Two of these push a 17 kg cutting carriage along bare plate or a grooved track; that makes 1,200 a year. The datum is the carriage's centre plane.

- The track groove is centred at 71.5 mm, 2.5 mm deep, for a wheel 5 mm wide. Running radius is 38 mm.
- The axle is 12 mm, with a flat 5 mm from its centre, 8 mm long and centred at 65 mm. The wheel must turn with it and come off for service.
- Outboard, the axle bush has a flange 24 mm across whose inner face lies at 73 mm. Nothing else holds the axle endways, so the two wheels must locate it between these flanges and still run freely.
- The slot in the bottom cover leaves room from 57 to 77 mm.
- Inboard, the hub of the axle's sliding gear reaches out to 59.5 mm when it is out of mesh.

One wheel may carry 150 N and the full 1.5 N m, with 4 N m peak. Expect scale and slag on the plate.

Scale and slag wear a soft tyre, so the wheel is solid C45, turned with tread, knurl and bore in one chucking to run true. The knurl gives grip on bare steel.

The tread is 76 mm across and only 5 mm wide. The body beside it is 68 mm, so the tread stands 4 mm proud and keeps the body 1.5 mm above a track with 2.5 mm grooves. The wheel is 14 mm wide in all, which gives the bore length on the axle and room for a screw beside the tread. Its inner face, at 60 mm, clears the sliding gear's hub by 0.5 mm.

An M6 set screw bears on the axle's flat. Its hole is opened to 6.6 mm down to a radius of 18 mm, which leaves 12 mm of thread and lets a short screw be used.

A recess 26 mm across and 1.2 mm deep in the outer face clears the bush flange by 0.2 mm endways and 1 mm all round. The axle can float by that 0.2 mm each way; then the turned floor of the recess runs on the bronze flange, which takes the side thrust.

The model, in CadQuery:

```python
"""Drive wheel, about z: z = 0 is the middle of its width, 67 mm from the carriage's centre plane, and +z points outboard. The knurl is listed, but not cut in the model."""

import cadquery as cq

LEAD = 0.4  # lead-in chamfer of bores
CLEAR = {2.5: 2.9, 3: 3.4, 4: 4.5, 6: 6.6}

WHEEL_D = 76
WHEEL_W = 14
AXLE_D = 12
TREAD_W, WHEEL_BODY_D = 5, 68  # the knurled tread stands out, and runs in the track's groove
WHEEL_RECESS = (26, 1.2)
SET_SCREW_Z = -2
SET_SCREW_D = 6
CLEARANCE_DEPTH = 16
EDGE = 0.6

body = (
    cq.Workplane("XY", origin=(0, 0, -WHEEL_W / 2))
    .circle(WHEEL_BODY_D / 2)
    .extrude(WHEEL_W - TREAD_W)
    .faces("<Z")
    .chamfer(EDGE)
)
tread = (
    cq.Workplane("XY", origin=(0, 0, WHEEL_W / 2 - TREAD_W))
    .circle(WHEEL_D / 2)
    .extrude(TREAD_W)
    .edges("%CIRCLE")
    .chamfer(EDGE)
)

# Axle bore, with its recess on the outboard face and its lead-in on the inboard one
wheel = (
    body.union(tread)
    .faces(">Z")
    .workplane(origin=(0, 0, WHEEL_W / 2))
    .cboreHole(AXLE_D, *WHEEL_RECESS)
    .faces("<Z")
    .edges(cq.selectors.RadiusNthSelector(0))
    .chamfer(LEAD)
)

# Set screw: tapped into the axle bore, with a clearance hole from the rim
tapped = cq.Workplane("YZ", origin=(0, 0, SET_SCREW_Z)).circle(SET_SCREW_D / 2).extrude(WHEEL_BODY_D / 2)
clearance = (
    cq.Workplane("YZ", origin=(WHEEL_BODY_D / 2 - CLEARANCE_DEPTH, 0, SET_SCREW_Z))
    .circle(CLEAR[SET_SCREW_D] / 2)
    .extrude(CLEARANCE_DEPTH + 1)
)

result = wheel.cut(tapped).cut(clearance)
```
